At the end of a finger machine's arm, the last link sits on a square shaft. We need the piece that keeps it there and also serves as the pivot of a small locking blade.

Datum: the link's outer face. The shaft ends 0.1 mm below it and has an M3 thread, 7 mm deep, in its end. The link's square hole measures 8.4 mm across its corners. The blade lies flat on the link; it is 1 mm thick, with a 9.2 mm bore in a round hub 12.8 mm across. It must swing 4 degrees by thumb, without binding and without lifting off.

Finger force on the bar tilts the link with up to 3.2 N m; the shaft's shoulder, 4 mm from the axis, is where it would pivot. Patients touch this face, so nothing should stick out or rust. 500 a year.

A stepped disc does both jobs. Its 9 mm shoulder goes through the blade and bears on the link. It is wide enough to cover the corners of the square hole, and because the shaft ends 0.1 mm low, the screw clamps the link and not the shaft.

The shoulder is 1.1 mm high for a 1 mm blade, which leaves the blade 0.1 mm to swing freely. The rim is 12 mm across and 1 mm thick, and overlaps the blade's hub by 1.4 mm all round. Its outer top edge stands 1.1 mm above the blade, where patients touch it, and a plain turned corner would be sharp there; a 0.3 mm chamfer breaks it.

An M3 countersunk screw finishes flush, and the 2.1 mm total height just holds its head. If the square gave no help, 3.2 N m on a 4 mm lever would pull with 800 N, or 160 MPa on the screw's 5 mm² stress area.

It is turned from 303 bar, which cuts freely and needs no plating, then faced, chamfered and countersunk in a second set-up.

The model, in OpenSCAD:

```openscad
// Cap. Holds the end link on its square; its shoulder is the lock blade's pivot.

$fn = 96;
eps = 0.01;

CAP = 12;
CAP_SHOULDER = 9;
CAP_RIM = 1;
CAP_THICK = 2.1;
CAP_CHAMFER = 0.3;  // of the rim's outer top edge, which patients touch

CLEARANCE = [[2, 2.2], [2.5, 2.7], [3, 3.4], [4, 4.5]];

// Clearance hole for an ISO 10642 screw, down from z = 0 through depth.
module countersunk(size, depth) {
    sink = 1.12 * size;
    translate([0, 0, -depth - eps])
        cylinder(h = depth + 2 * eps, d = lookup(size, CLEARANCE));
    translate([0, 0, -sink])
        cylinder(h = sink + eps, r1 = 0, r2 = sink + eps);
}

// Revolves [diameter, z] corners about z; both ends close on the axis.
module turned(steps) {
    rotate_extrude()
        polygon(concat(
            [[0, steps[0][1]]],
            [for (s = steps) [s[0] / 2, s[1]]],
            [[0, steps[len(steps) - 1][1]]]
        ));
}

CAP_STEPS = [
    [CAP_SHOULDER, 0],
    [CAP_SHOULDER, CAP_THICK - CAP_RIM],
    [CAP, CAP_THICK - CAP_RIM],
    [CAP, CAP_THICK - CAP_CHAMFER],
    [CAP - 2 * CAP_CHAMFER, CAP_THICK]
];

difference() {
    turned(CAP_STEPS);
    translate([0, 0, CAP_THICK])
        countersunk(3, CAP_THICK);
}
```
